Two of these close the ends of a greased gear stack, in bores of 25 mm, and keep its turning parts off aluminium end faces. At the front, a 10 mm shaft passes through and a carrier turns at 40 rpm across a 1.0 mm gap; at the rear, a 9 mm hub passes through and 10.35 mm planets, 6.93 mm off the axis, circle at 1,000 rpm across a 0.7 mm gap, while the aluminium face behind them has a 19 mm hole. The gears give no steady thrust, only a few newtons when the machine tips, and 40,000 washers are needed a year.

One size should serve both ends, so the tighter limits of each apply. The rear gap of 0.7 mm allows 0.5 mm of thickness and 0.2 mm of play.

At the rear the planets' centres circle at 13.9 mm diameter, inside the 19 mm hole. Without a washer only their outer edges would find support. The washer therefore reaches inward to 10.4 mm and bridges the hole.

Its outside is 24.8 mm, which leaves 0.1 mm all round in the bore and covers the planets' 24.2 mm sweep. The 10 mm shaft has 0.2 mm all round, so the outside centres the washer before its bore can touch the shaft.

Thin and partly unsupported, it has to be hard and flat. Hardened spring steel strip, pierced and blanked in one stroke, is both, and needs no heat treatment afterwards. Tumbling removes the burr.

The model, in CadQuery:

```python
"""Thrust washer."""

import cadquery as cq

WASHER_D, WASHER_BORE, WASHER_T = 24.8, 10.4, 0.5

result = (
    cq.Workplane("XY")
    .circle(WASHER_D / 2)
    .circle(WASHER_BORE / 2)
    .extrude(WASHER_T)
)
```
